The front half of a 27 g flying toy's ball holds its works, lets its lights show on every side and must survive a 2 m fall. From the ball's centre (x right, z up, seam at y = 0), it carries three frame ears 1.5 mm thick, centred on the seam at (x, z) (-17.6, 7), (-4.6, 19.8) and (11.5, -0.8), with 2.95 mm holes or wider, and, below the middle, a half-round board of 24.2 mm radius at y -2.3 to -1.5, with a 3 mm hole at (-7.2, -19.2). Four 1.4 mm screws at those holes draw on the rear half, and the seam passes a 2.2 mm mast at the top and, at the bottom, a lamp sleeve, switch knob and charging socket at x 16.4, 9.5 and 0. The front half also stops the front end of a foam-wrapped cell, centred at (13.5, 9.9) and ending at y -9.75, the top of a 7 mm motor at (-10.4, 18.4), and a 4.2 mm sleeve on the frame, which holds the mast up to z 24.3; 300,000 a year, on presses that fill covers down to 0.8 mm.

Light has to leave everywhere, so the shell is moulded in clear ABS. Its inside is a sphere of 24.95 mm radius, which clears the board's edge by 0.6 mm. The outside is cut into about 120 flat facets, 25.8 mm from the centre at their middles. That leaves a 0.85 mm wall, just above the presses' limit, and each facet shows the lights again.

Posts of 2.8 mm pass through the ears and the board and stand 0.85 mm beyond them, so they also locate the rear half. Each has a 1.1 mm pilot, 4 mm deep, for its screw, and a 0.9 mm rib across it on which the ear or board rests.

Every opening is split by the seam, so the core forms it without a slide. The facets next to the seam lean 3° and let the shell leave its cavity. The 2 m fall is to be tested.

The model, in build123d:

```python
"""Front shell."""

import functools
import math
from build123d import *

DRAFT = 0.6
STANDING = (Align.CENTER, Align.CENTER, Align.MIN)
HANGING = (Align.CENTER, Align.CENTER, Align.MAX)
BALL_R = 25.8  # to the middle of a facet
ROOM_R = 24.95  # the inside is a sphere, so that each facet is a lens and shows the lights once more
SEAM_DRAFT = 3
FACET_RINGS = [(16, 15, 0.5), (16, 33, 0), (16, 46, 0.5), (24, 59, 0.5), (24, 73, 0), (24, 90 - SEAM_DRAFT, 0.5)]
POLE_RISE = 0.4
MAST_HOLE_D = 2.9
EARS = [(-17.6, 7), (-4.6, 19.8), (11.5, -0.8)]  # x, z of the posts that carry the frame
EAR_D, EAR_T = 4.8, 1.5
POST_D, POST_PROUD = 2.8, 0.85
RIB_T = 0.9
COLLAR_Z, COLLAR_W, COLLAR_PLAY = 22.8, 6.8, 0.2  # takes a knock on the mast from the frame's sleeve
SCREW_L = 4
PILOT_D = 1.1
MODULE = 0.3
PINION_TEETH = 7
WHEEL_TEETH = 28
SMALL_TEETH = 9
OUTPUT_TEETH = 26
FLOAT = 0.04  # the axes stand this much closer, since the gears float apart in their bearings
OUTPUT_CENTRES = MODULE * (SMALL_TEETH + OUTPUT_TEETH) / 2 - FLOAT
COMPOUND_X = -OUTPUT_CENTRES
MOTOR_X = COMPOUND_X - MODULE * (PINION_TEETH + WHEEL_TEETH) / 2 + FLOAT / 2
MOTOR_L = 16.5
MOTOR_SEAT = 1.9
CELL_SIZE = (6, 18, 14)
CELL_X, CELL_Z = 13.5, 9.9  # it balances the motor
FOAM_W = 8
FOAM_FITTED = 0.75
SLEEVE_D = 4.2
SLEEVE_TOP = 24.3
BOARD_T = 0.8
BOARD_FACE = -1.5  # y of the parts' side
BOARD_POST = (7.2, -19.2)
WING_RIB = (22.4, -5.8)
EMITTER_AT = (-16.4, -12.3)
SHADE_D = 4.6
SWITCH_ANGLE, SWITCH_R = -22, 22.2
SWITCH_SIZE = (9, 3.6, 3.5)
SWITCH_TRAVEL = 2
KNOB_W = 1.5
JACK_SIZE, JACK_MOUTH = (4.4, 7.4, 3), -25.5
RECEIVER_AT, RECEIVER_SIZE = (13, -15.9), (5, 2.8, 6.95)  # TSOP382


def polar(radius, angle):
    return radius * math.cos(math.radians(angle)), radius * math.sin(math.radians(angle))


def across(y):
    """The plane parallel to the seam at y; its x and y are the ball's x and z, and it faces the front."""
    return Plane.XZ.offset(-y)


@functools.cache
def faceted_half(side):
    """The outside of a shell, cut facet by facet; side -1 is the front."""
    with BuildPart() as half:
        with BuildSketch(across(0)):
            Rectangle(3 * BALL_R, 3 * BALL_R)
        extrude(amount=-side * (BALL_R + POLE_RISE))
        for count, angle, stagger in FACET_RINGS:
            along, out = polar(BALL_R, angle)
            for k in range(count):
                x, z = polar(out, (k + stagger) * 360 / count)
                split(bisect_by=Plane((x, side * along, z), z_dir=(x, side * along, z)), keep=Keep.BOTTOM)
    return half.part


def dome(radius, side):
    """Half a sphere on the seam."""
    with BuildPart() as half:
        Sphere(radius, arc_size1=0, align=(Align.CENTER, Align.CENTER, Align.MIN), rotation=(-side * 90, 0, 0))
    return half.part


ON_BOARD = Location(Plane((0, BOARD_FACE, 0), x_dir=(-1, 0, 0), z_dir=(0, 1, 0)))
SWITCH_PLACE = Rot(0, 0, SWITCH_ANGLE) * Pos(0, -SWITCH_R)
JACK_PLACE = Pos(0, JACK_MOUTH + JACK_SIZE[1] / 2)
POSTS = [(x, z, -EAR_T / 2, EAR_T / 2) for x, z in EARS] + [(-BOARD_POST[0], BOARD_POST[1], BOARD_FACE - BOARD_T, BOARD_FACE)]


@functools.cache
def seam_ports():
    """Openings on the seam for mast, emitter, switch, jack and receiver."""
    with BuildPart() as ports:
        with Locations((0, 0, SLEEVE_TOP)):
            Cylinder(MAST_HOLE_D / 2, 4, align=STANDING)
        with Locations((-EMITTER_AT[0], 0, EMITTER_AT[1])):
            Cylinder(SHADE_D / 2 + 0.15, 14, align=HANGING)
        with Locations(ON_BOARD * SWITCH_PLACE * Pos(0, -3.5, SWITCH_SIZE[2] / 2)):
            Box(KNOB_W + SWITCH_TRAVEL + 0.8, 3, KNOB_W + 0.6)
        with Locations(ON_BOARD * JACK_PLACE * Pos(0, -3, -BOARD_FACE)):
            Box(JACK_SIZE[0] + 0.4, 4, JACK_SIZE[2] + 0.4)
        with BuildSketch(across(0)):
            with Locations((-RECEIVER_AT[0], RECEIVER_AT[1] - 5)):
                Rectangle(RECEIVER_SIZE[0] + 0.4, 9)
        extrude(amount=-(RECEIVER_SIZE[2] + BOARD_FACE + 0.3), taper=1)
    return ports.part


def stop_ribs(side):
    """Ribs that hold the cell's ends and the board's wings, back the mast and keep the motor in its ring."""
    wing_face = BOARD_FACE - BOARD_T if side < 0 else BOARD_FACE + 0.1
    with BuildPart() as ribs:
        with BuildSketch(across(side * (CELL_SIZE[1] / 2 + FOAM_FITTED))):
            with Locations((CELL_X, CELL_Z)):
                Rectangle(RIB_T, FOAM_W - 1)
                Rectangle(CELL_SIZE[0] - 1, RIB_T)
        extrude(amount=-side * 14, taper=-DRAFT)
        with BuildSketch(across(wing_face)):
            with Locations((WING_RIB[0] + 2, WING_RIB[1]), (-WING_RIB[0] - 2, WING_RIB[1])):
                Rectangle(4, RIB_T)
        extrude(amount=-side * 14, taper=-DRAFT)
        with BuildSketch(across(side * 0.1)):
            with Locations((0, COLLAR_Z)):
                Rectangle(COLLAR_W, RIB_T, align=(Align.CENTER, Align.MIN))
        extrude(amount=-side * 14, taper=-DRAFT)
        Cylinder((SLEEVE_D + COLLAR_PLAY) / 2, BALL_R, align=STANDING, mode=Mode.SUBTRACT)
        if side < 0:
            with BuildSketch(across(-1.6)):
                with Locations((MOTOR_X, MOTOR_SEAT + MOTOR_L + 0.3)):
                    Rectangle(RIB_T, 6, align=(Align.CENTER, Align.MIN))
            extrude(amount=14, taper=-DRAFT)
    return ribs.part


def shell_room(side):
    """Where posts and ribs may stand: into the wall, and inside the other half's rim."""
    with BuildPart() as room:
        add(dome((BALL_R + ROOM_R) / 2, side))
        with BuildSketch(across(0)):
            Circle(ROOM_R - 0.45)
        extrude(amount=side * 3, taper=3)
    return room.part


@functools.cache
def make_front_shell():
    with BuildPart() as fittings:
        for x, z, seat, face in POSTS:
            with BuildSketch(across(face + POST_PROUD)):
                with Locations((x, z)):
                    Circle(POST_D / 2)
            extrude(amount=BALL_R, taper=-DRAFT)
            with BuildSketch(across(seat)):
                with Locations(Pos(x, z) * Rot(0, 0, math.degrees(math.atan2(z, x)))):
                    with Locations((-EAR_D / 2, 0)):
                        Rectangle(EAR_D, RIB_T, align=(Align.MIN, Align.CENTER))
            extrude(amount=BALL_R, taper=-DRAFT)
        add(stop_ribs(-1))
        add(shell_room(-1), mode=Mode.INTERSECT)
    with BuildPart() as shell:
        add(faceted_half(-1))
        add(dome(ROOM_R, -1), mode=Mode.SUBTRACT)
        add(fittings.part)
        add(seam_ports(), mode=Mode.SUBTRACT)
        for x, z, seat, face in POSTS:
            with Locations(across(face + POST_PROUD) * Pos(x, z)):
                Cylinder(PILOT_D / 2, SCREW_L, align=STANDING, mode=Mode.SUBTRACT)
    return shell.part


result = make_front_shell()
```
